Where cables leave a drag chain they have to be gripped, or the chain's motion works them along. The chain's end link has a flat pad 14 mm long between cheeks 40 mm apart, which rise 6.5 mm above it. Two M3 studs stand 15 mm either side of its middle and reach 12.8 mm above the pad. Up to five cables cross it at 4.7 mm pitch, with diameters 4, 5, 4, 5 and 4 mm. Some chain ends carry only two of them. 1,200 a year, in a dry, dusty machine.

One bridge over all five lanes means a single pattern for every chain end, whether it's full or not. It is milled from 6061-T6, 38 mm wide so that it drops between the cheeks, 8 mm long and 6.5 high, flush with their tops. That leaves 6.3 mm of stud for a lock nut.

The cables lie only 0.2 mm apart, so there's no room for ribs between them. Instead one groove 23.5 mm wide spans all five, 3.52 mm deep for the 4 mm cables, with two deeper channels of 4.4 mm for the 5 mm ones. Both depths are 0.88 of the diameter: when the bridge sits on the pad, each jacket is squeezed by 12% and no more. The stud holes are 3.4 mm.

The part in CadQuery (millimetres):

```python
"""Cable clamp."""

import cadquery as cq

CLEARANCE = {3: 3.4, 4: 4.5, 5: 5.5, 6: 6.6}
MOTOR_CABLE = 5
CABLE_D = 4
GRIP = 0.88
END_HOLES = 30
CABLE_CLAMP = (8, 38, 6.5)
CLAMP_LANE = 4.7
CHAIN_CABLES = {-2: CABLE_D, -1: MOTOR_CABLE, 0: CABLE_D, 1: MOTOR_CABLE, 2: CABLE_D}  # Y feedback, Y motor, earth, X motor, X feedback
STANDING = (True, True, False)


def across(u, pitch):
    return [(u, -pitch / 2), (u, pitch / 2)]


CHAIN_GROOVES = [(lane * CLAMP_LANE, d, GRIP * d) for lane, d in CHAIN_CABLES.items() if d > CABLE_D] + [(0, 5 * CLAMP_LANE, GRIP * CABLE_D)]  # middle, width, depth

size = CABLE_CLAMP
grooves = CHAIN_GROOVES
pitch = END_HOLES

piece = cq.Workplane("XY").box(*size, centered=STANDING)
for v, width, depth in grooves:
    piece = piece.cut(
        cq.Workplane("XY", origin=(0, v, 0)).box(size[0], width, depth, centered=STANDING)
    )

piece = (
    piece.faces(">Z")
    .workplane(origin=(0, 0, size[2]))
    .pushPoints(across(0, pitch))
    .hole(CLEARANCE[3], size[2])
)

result = piece
```
